Design the shaft of a small fan-cooled induction motor that also drives a magnet carrier. Zero is the rear face of the front bearing; R means rearward and F forward.

- Bearings: two 6 × 19 × 6 mm ball bearings, at 0 to 6 F and 54.4 to 60.4 R. A 50 N spring preloads the rear one.
- Rotor core: 9 mm bore, 8 to 48 R, pushed on over the shaft's rear end. It must not slip.
- Magnet carrier: 6 mm bore from 6 to 22.5 F, locked by an M4 set screw at 12.5 F. It slides on by hand.
- Fan: D-shaped bore, 5.95 mm with its flat 2.475 mm from the axis, from 71.6 to 77.1 R, behind a 1 mm round lead-in. An E-clip for a 4 mm groove sits behind it.
- Room: 23 F to 80 R.

Torque is 0.04 N·m running and up to 0.1 N·m starting, at 2,670 rpm in warm, dry air. Quantity: 20,000 a year.

Torque hardly loads this shaft: 0.1 N·m on the 5.6 mm grinding relief gives 3 MPa. Fits and positions decide the shape. C45 is turned, milled for the flats and ground on its seats, then blackened and oiled against rust.

The 101 mm shaft has a 9 mm body between two 6.005 mm bearing seats. The body's two shoulders set the bearings 54.4 mm apart.

The rotor grips on 12 mm only, where the shaft measures 9.02 mm. Behind that it is 8.99 mm and merely guides the core. A tight fit over all 40 mm would take more than three times the pressing force.

Ahead of the front bearing the diameter drops to 5.97 mm, so the carrier slides on. A closed flat, 5 mm long, traps the set screw's tip and stops the carrier from creeping off. The rear flat is open and 7.7 mm long. It drives the fan, and a 4 mm groove takes the clip.

CAD program (OpenSCAD, mm):

```openscad
// Shaft. z runs forward along the axis, with 0 at the shaft's front end;
// the rear face of the front bearing is at z = -22.
// Sizes that end in _AT are measured forward from a point 16.5 mm ahead of that face.

$fn = 96;

FLAT = 0.5;
IMPELLER_AT = 9.5;
CAP_T = 1.5;
SET_SCREW_Z = -15;
STACK_AT = -24.5;
STACK_L = 40;
SEAT_FLOOR = 14;
BEARING_BORE = 6;
BEARING_W = 6;
JOURNAL_D = 6.005;
WAVE_GAP = 1.6;
SHAFT_AT = 5.5;
SHAFT_L = 101;
SHAFT_D = 9;
NOSE_D = 5.97;
FRONT_FLAT_L = 5;
REAR_FLAT_L = 7.7;
RELIEF_D = 5.6;
RELIEF_W = 1;
// the rotor grips over a short land, 6 kN to press; the rest only guides it
ROTOR_PRESS = 0.02;
ROTOR_GRIP = 12;
ROTOR_PLAY = 0.01;
CLIP_LAND = 1.2;
CLIP_GROOVE_D = 4;
CLIP_GROOVE_W = 0.75;
MAGNET_AT = IMPELLER_AT + CAP_T;
STACK_BACK_AT = STACK_AT - STACK_L;
FRONT_BEARING_AT = STACK_AT + SEAT_FLOOR - BEARING_W;
REAR_BEARING_AT = STACK_BACK_AT - SEAT_FLOOR + WAVE_GAP;
FRONT_JOURNAL_L = SHAFT_AT - FRONT_BEARING_AT;
REAR_JOURNAL_L = REAR_BEARING_AT + BEARING_W - SHAFT_AT + SHAFT_L;
NOSE_L = FRONT_JOURNAL_L - BEARING_W + 0.3;
FRONT_FLAT_Z = MAGNET_AT + SET_SCREW_Z - SHAFT_AT;
GRIP_END_Z = STACK_AT - ROTOR_GRIP - SHAFT_AT;
CLIP_AT = SHAFT_AT - SHAFT_L + CLIP_LAND;

nose = NOSE_D / 2;
journal = JOURNAL_D / 2;
land = (SHAFT_D + ROTOR_PRESS) / 2;
body = (SHAFT_D - ROTOR_PLAY) / 2;
front = -FRONT_JOURNAL_L;
rear = REAR_JOURNAL_L - SHAFT_L;

// Half section of a groove of width w, from z up, down to diameter d.
module groove(z, d, w) {
    translate([d / 2, z]) square([(SHAFT_D - d) / 2, w]);
}

module half_section() {
    difference() {
        polygon([
            [0, 0], [nose - 0.3, 0], [nose, -0.3], [nose, -NOSE_L],
            [journal, -NOSE_L], [journal, front],
            [land - 0.3, front], [land, front - 0.3], [land, GRIP_END_Z],
            [body, GRIP_END_Z], [body, rear + 0.3], [body - 0.3, rear],
            [journal, rear], [journal, 0.3 - SHAFT_L], [journal - 0.3, -SHAFT_L],
            [0, -SHAFT_L]
        ]);
        // grinding reliefs
        for (z = [front, rear - RELIEF_W])
            groove(z, RELIEF_D, RELIEF_W);
        groove(CLIP_AT - SHAFT_AT, CLIP_GROOVE_D, CLIP_GROOVE_W);
    }
}

difference() {
    rotate_extrude() half_section();
    // a closed flat traps the set screw's tip; an open one drives the fan
    for (flat = [[FRONT_FLAT_Z, FRONT_FLAT_L], [-SHAFT_L, 2 * REAR_FLAT_L]])
        translate([0, -BEARING_BORE / 2, flat[0]])
            cube([BEARING_BORE, 2 * FLAT, flat[1]], center = true);
}
```
